This wheel takes the drive from a servo's motor and must turn a third as fast. It is pressed on a steel pinion that runs on a fixed pin.

Datum: the pinion's shoulder, which the wheel's upper face meets. Below the shoulder the pinion has a seat 2.03 mm in diameter and 0.9 mm long; its end, not the wheel, must rub on the deck. The motor's pinion stands 4.8 mm away, from -1.7 to +0.3 mm: 8 teeth, module 0.3, 20 degrees, shift +0.5, tip 3.24 mm, roots 1.95 mm. Moulded seats hold both axes, and the centres may close by up to 0.1 mm. The wheel runs in a round well of 7.9 mm with its floor at -1.2 mm. Another wheel passes at +0.4 mm.

The motor gives 2.5 mN m and up to 28,000 rpm. Light grease, -20 to +60 °C, 100,000 pieces yearly.

The tooth force is only 2.5 mN m / 1.13 mm = 2.2 N. On a 0.8 mm face that is roughly 40 MPa at the roots, so brass is enough and needs no hardening. The wheel is turned from bar, reamed and hobbed.

A third of the speed means 24 teeth. With a shift of -0.5 they fit the 4.8 mm centres. The tip is turned to 7.45 mm, which keeps 4.8 - 3.725 - 0.975 = 0.1 mm from the motor pinion's roots and 0.22 mm from the well.

The teeth are thinned by 0.06 mm, so the centres can close by 0.08 mm before they bind; beyond that the servo may run stiff. The rest of the train divides this play.

The 2.0 mm bore is a 0.03 mm press on the seat. A 0.15 mm countersink on the shoulder side leads the seat in. The 0.8 mm thickness leaves the seat's last 0.1 mm standing proud, so the wheel doesn't rub.

The part in CadQuery (millimetres):

```python
"""First wheel. Its lower face is at z = 0; the brief's datum, the pinion's shoulder, is at z = 0.8, with the same way up."""

import math
import cadquery as cq

MODULE, PRESSURE_ANGLE = 0.3, 20  # the fast meshes would take module 0.2, but 0.3 is the finest hob
FIRST_TEETH = (24, -0.5, 7.45, 0.06)  # count, shift, tip, backlash; the first wheel gives the most backlash, since little of its play reaches the horn
FACE = 0.8
SEAT_D = 2.0
SEAT_CHAMFER = 0.15


def polar(r, angle):
    return r * math.cos(angle), r * math.sin(angle)


def toothed(count, shift, tip_d, backlash):
    """An involute gear's outline, with a tooth on +x."""
    pressure = math.radians(PRESSURE_ANGLE)
    base, root, tip = MODULE * count * math.cos(pressure) / 2, MODULE * (count / 2 - 1.25 + shift), tip_d / 2
    thickness = MODULE * (math.pi / 2 + 2 * shift * math.tan(pressure)) - backlash
    pitch, start = 2 * math.pi / count, max(base, root)

    def half_angle(r):
        roll = math.acos(min(base / r, 1))
        return thickness / (MODULE * count) + math.tan(pressure) - pressure - math.tan(roll) + roll

    radii = [start + (tip - start) * (k / 4) ** 1.5 for k in range(5)]
    outline = cq.Workplane("XY").moveTo(*polar(root, -half_angle(start)))
    for k in range(count):
        middle = k * pitch
        rising, falling = [[polar(r, middle + side * half_angle(r)) for r in radii] for side in (-1, 1)]
        falling.reverse()
        if root < start:
            outline = outline.lineTo(*rising[0])
        outline = (
            outline.spline(rising[1:], includeCurrent=True)
            .threePointArc(polar(tip, middle), falling[0])
            .spline(falling[1:], includeCurrent=True)
        )
        if root < start:
            outline = outline.lineTo(*polar(root, middle + half_angle(start)))
        outline = outline.threePointArc(polar(root, middle + pitch / 2), polar(root, middle + pitch - half_angle(start)))
    return outline.close()


result = (
    toothed(*FIRST_TEETH)
    .extrude(FACE)
    .faces(">Z")
    .workplane(origin=(0, 0, FACE))
    .cskHole(SEAT_D, SEAT_D + 2 * SEAT_CHAMFER, 90)
)
```
